Closing a 120 V centrifuge from below, this part also carries its heavy and electrical parts; the datum is the spin axis and the part's own underside, y rearward. It fits inside a shell 127.2 mm wide, from y −78.8 to 71.6, and is screwed up to bosses at (±56, −51), 50.8 high, and (±46, 35), 39.3 high. A 0.29 kg steel plate with M3 threads at (0, 30) and (±28, −45) lies on its floor; the tip of its M4 earth screw at (35, 26) stands out 0.7 mm below it, and an 8 mm hole in it lets the board's support at (−16.5, −40) through. A circuit board is held 11.8 mm up at (−53.6, 17), (−53.6, −38), (−16.5, −40) and (51, −28). At the rear, facing outward at y 70.2, a C14 inlet (cut-out 27.5 high × 20, centre x 11, height 18.3) and a rocker switch (19.4 × 13, centre x −14.5, height 10.8) snap into a 2 mm wall; the shell is notched for their flanges, and the 1.9 mm strip left between the notches, at x −2.5 and up to height 19.3, needs backing from inside; a plug pushes with 60 N, and the shell can back that wall from height 32.8 up. Volume: 10,000 yearly.

Mains parts snap into it, so the material is flame-retardant ABS. One moulding replaces a tray, a panel and a set of spacers; only the rear panel needs a slide.

The floor is 2.5 mm thick, with countersinks so that the plate's screws end flush below. Its rim stands 0.3 mm inside the shell's wall.

Four hollow towers, 9.4 mm across at the top, rise to the shell's bosses. Their bores stop 2 mm short of the top, so a short tapping screw holds there instead of one 50 mm long. Four bosses of 6.2 mm carry the board.

The panel is 53 mm wide and 2 mm thick at its foot, with three ribs on its inner side. It reaches 35.8 mm up, which overlaps the shell's backing by 3 mm, so the plug's 60 N does not bend it as a free cantilever. Draft thins it upward, so a 10 mm wide patch over the inlet keeps the full 2 mm that its snap needs.

CAD program (build123d, mm):

```python
"""Base. Here z = 0 is the bench, under a studded rubber sole; the part's underside, from which the brief's heights count, lies at BASE_Z = 3.7."""

from math import radians, tan
from build123d import *

WALL = 2
UP = (Align.CENTER, Align.CENTER, Align.MIN)
DOWN = (Align.CENTER, Align.CENTER, Align.MAX)
STEP = 0.4
BODY_R, BOW_R, FRONT_Y = 66, 81.2, -63
REAR_W, REAR_Y, REAR_R = 71, 73.6, 10
BOSS_D = 6.2
PILOT_D = 2.3
CLEAR_D = 3.2
BASE_SCREWS = [(-56, -51, 54.5), (56, -51, 54.5), (-46, 35, 43), (46, 35, 43)]  # the ends of the bosses
INLET_X = 11
INLET_Z = 22
ROCKER_X = -14.5
ROCKER_Z = 14.5
STUD_H = 2.2
SOLE_T = 1.5
BASE_Z, BASE_T, BASE_GAP = STUD_H + SOLE_T, 2.5, 2.7
BALLAST_Z = BASE_Z + BASE_T
BALLAST_SCREWS, EARTH_AT = [(0, 30), (-28, -45), (28, -45)], (35, 26)
PANEL_X, PANEL_Y, PANEL_W, PANEL_Z = -1.5, 70.2, 53, 39.5
BOARD_Z = 15.5
BOARD_HOLES = [(-53.6, 17), (-53.6, -38), (-16.5, -40), (51, -28)]


def outline(inset, z, rear=True):
    """The housing's outline at its foot, drawn at height z."""
    with BuildSketch(Plane.XY.offset(z)) as plan:
        Circle(BOW_R - inset)
        with Locations((0, FRONT_Y + inset)):
            Rectangle(200, 50, align=(Align.CENTER, Align.MAX), mode=Mode.INTERSECT)
        Rectangle(2 * (BODY_R - inset), -FRONT_Y - inset, align=(Align.CENTER, Align.MAX))
        Circle(BODY_R - inset)
        fillet([v for v in plan.vertices() if abs(v.X) > BODY_R - inset - 0.1 and v.Y < -1], 1.5)
        if rear:
            with Locations((0, REAR_Y - max(inset - STEP, 0))):
                RectangleRounded(REAR_W - 2 * max(inset - STEP, 0), 40, REAR_R - inset, align=(Align.CENTER, Align.MAX))
    return plan.sketch


def pilot(d, depth):
    """A drafted hole for a thread-forming screw."""
    return Solid.make_cone(d / 2 + depth / 200, d / 2 - depth / 200, depth)


def towers(screws, foot):
    """Hollow posts that carry screws up to the housing's bosses: their outsides and their bores."""
    posts, bores = [], []
    for x, y, z in screws:
        flare = (z - foot) * tan(radians(0.55))
        posts.append(Pos(x, y, foot) * Solid.make_cone(4.7 + flare, 4.7, z - foot))
        bores.append(Pos(x, y, foot) * (Solid.make_cone(3.1 + flare, 3.1, z - foot - WALL) + Solid.make_cylinder(CLEAR_D / 2, z - foot)))
    return posts, bores


def cut_outs():
    """For the IEC 60320 C14 inlet and the rocker switch."""
    with BuildPart() as cut:
        with Locations((INLET_X, PANEL_Y, INLET_Z)):
            Box(20, 5, 27.5)
        with Locations((ROCKER_X, PANEL_Y, ROCKER_Z)):
            Box(19.4, 5, 13)
    return cut.part


posts, bores = towers(BASE_SCREWS, BASE_Z)
with BuildPart() as base:
    extrude(outline(BASE_GAP, BASE_Z), 6, taper=1)
    extrude(outline(BASE_GAP + 1.8, BALLAST_Z), 6, taper=-1, mode=Mode.SUBTRACT)
    with Locations((PANEL_X, PANEL_Y, BALLAST_Z)):
        Box(PANEL_W, 10, 10, align=UP, mode=Mode.SUBTRACT)
    with BuildSketch(Plane.XY.offset(BALLAST_Z)), Locations((PANEL_X, PANEL_Y + 1)):  # rear panel with three ribs
        Rectangle(PANEL_W, WALL + 1, align=(Align.CENTER, Align.MAX))
        with GridLocations(PANEL_W / 2 - 1, 1, 3, 1):
            Rectangle(2, 10, align=(Align.CENTER, Align.MAX))
    extrude(amount=PANEL_Z - BALLAST_Z, taper=0.55)
    with Locations((INLET_X, PANEL_Y - WALL / 2, PANEL_Z)):  # full thickness under the inlet's upper snap
        Box(10, WALL, 5, align=DOWN)
    with Locations((PANEL_X, PANEL_Y, BALLAST_Z)):
        Box(PANEL_W, 5, 40, align=(Align.CENTER, Align.MIN, Align.MIN), mode=Mode.SUBTRACT)
    with Locations((PANEL_X - 1, PANEL_Y, BALLAST_Z)):  # backs the housing's strip between inlet and switch
        Box(1.8, 2, ROCKER_Z + 8.5 - BALLAST_Z, align=UP)
    with Locations((*EARTH_AT, BALLAST_Z)):  # room for the earth screw's tip
        Cone(2.5, 2.6, 1.3, align=DOWN, mode=Mode.SUBTRACT)
    add(cut_outs(), mode=Mode.SUBTRACT)
    add(posts)
    add(bores, mode=Mode.SUBTRACT)
    with Locations(*[Location((x, y, BOARD_Z), (180, 0, 0)) for x, y in BOARD_HOLES]):
        Cone(BOSS_D / 2, BOSS_D / 2 + 0.15, BOARD_Z - BALLAST_Z, align=UP)
        add(pilot(PILOT_D, BOARD_Z - BALLAST_Z), mode=Mode.SUBTRACT)
    with Locations(*[Location((x, y, BASE_Z), (180, 0, 0)) for x, y in BALLAST_SCREWS]):
        CounterSinkHole(1.7, 3.4, BASE_T, 90)

result = base.part
```
